The door of a saw housing closes against a foam seal. Behind the doorway, something must carry that seal and shut off the gap round the door.

- Housing side: 3 mm steel sheet with a doorway of 318 × 578 mm. The part is fixed to its inside. Depths count inward from the sheet's outer face.
- Door: 312 × 572 mm, centred in the doorway. When shut, its edges reach a depth of 15.3 mm.
- Seal: a flat ring 4 mm thick, 314 × 574 outside and 290 × 550 inside. The door's edges should press 1.3 mm into it.
- A lock's tongue, 3 mm thick, goes in with the door, 132 mm from its upright centre line, and reaches a depth of 66.5 mm.
- The door turns on hinges at its other edge. Their axis is 157.5 mm from the centre line and 5 mm outside the sheet's outer face.
- A block with the lock lies against the part's back at a depth of 20 mm. A hinge bar touches its side, 161 mm from the centre line.
- The operator pushes the door shut by hand.
- Fine plastic dust must not get past. Make 60 a year.

To be squeezed by 1.3 mm, the 4 mm seal must rest at a depth of 15.3 − 1.3 + 4 = 18 mm. I make the part a pan of 2 mm DC01 with its middle cut out: its floor gives that seat, and its back meets the lock's block at 20 mm.

Four lips, 17 mm deep, stand on the inside of the housing's sheet, where they are welded. Weld also closes the small gaps between them at the corners, against dust. The pan is 322 × 582 mm outside, so the lips' inner faces line up with the doorway and the door swings in without a step to catch on. The outside also meets the hinge bar at 161 mm.

The opening in the floor is 286 × 546 mm. That leaves a seat 16 mm wide, 14 of it flat beyond the bend, for the 12 mm seal. With the door shut, the lock's tongue stands 9.5 mm inside the opening's edge. On the way in it has only 1.7 mm to spare: its tip swings round the hinges on a radius of √(291² + 71.5²) = 299.7 mm, and so passes the floor's front 141.3 mm from the centre line, where the edge is at 143 mm.

Laser cutting and four bends suit 60 a year; the thin steel welds easily.

The model, in CadQuery:

```python
"""Door frame. z = 0 is its back, at a depth of 20; the lips point to -z, out toward the housing's sheet."""

import cadquery as cq

HOOD_T = 3
DOOR_W = 312
DOOR_H = 572
DOOR_T = 2
DOOR_GAP = 3
DOORWAY = (DOOR_W + 2 * DOOR_GAP, DOOR_H + 2 * DOOR_GAP)
REBATE_DEPTH = 20
REBATE_W = 18


def folded(across, along, lip, t):
    """A sheet along y with two lips folded toward -z, bent with an inside radius of t."""
    inside = (
        cq.Workplane("XY", origin=(0, 0, -lip))
        .box(across - 2 * t, along, lip - t, centered=(True, True, False))
        .edges("|Y and >Z")
        .fillet(t)
    )
    return (
        cq.Workplane("XY", origin=(0, 0, -lip))
        .box(across, along, lip, centered=(True, True, False))
        .edges("|Y and >Z")
        .fillet(2 * t)
        .cut(inside)
    )


def pan(w, h, lip, t):
    """A sheet with its face on z = 0 and four lips folded toward -z."""
    sides = folded(w, h - 4 * t, lip, t)
    ends = folded(h, w - 4 * t, lip, t).rotate((0, 0, 0), (0, 0, 1), 90)
    return sides.union(ends)


# a rebate behind the doorway; its lips stand on the housing's sheet
w, h = (size + 2 * DOOR_T for size in DOORWAY)
opening = (
    cq.Workplane("XY", origin=(0, 0, -DOOR_T))
    .rect(w - 2 * REBATE_W, h - 2 * REBATE_W)
    .extrude(DOOR_T)
    .edges("|Z")
    .fillet(6)
)
frame = pan(w, h, REBATE_DEPTH - HOOD_T, DOOR_T).cut(opening)

result = frame
```
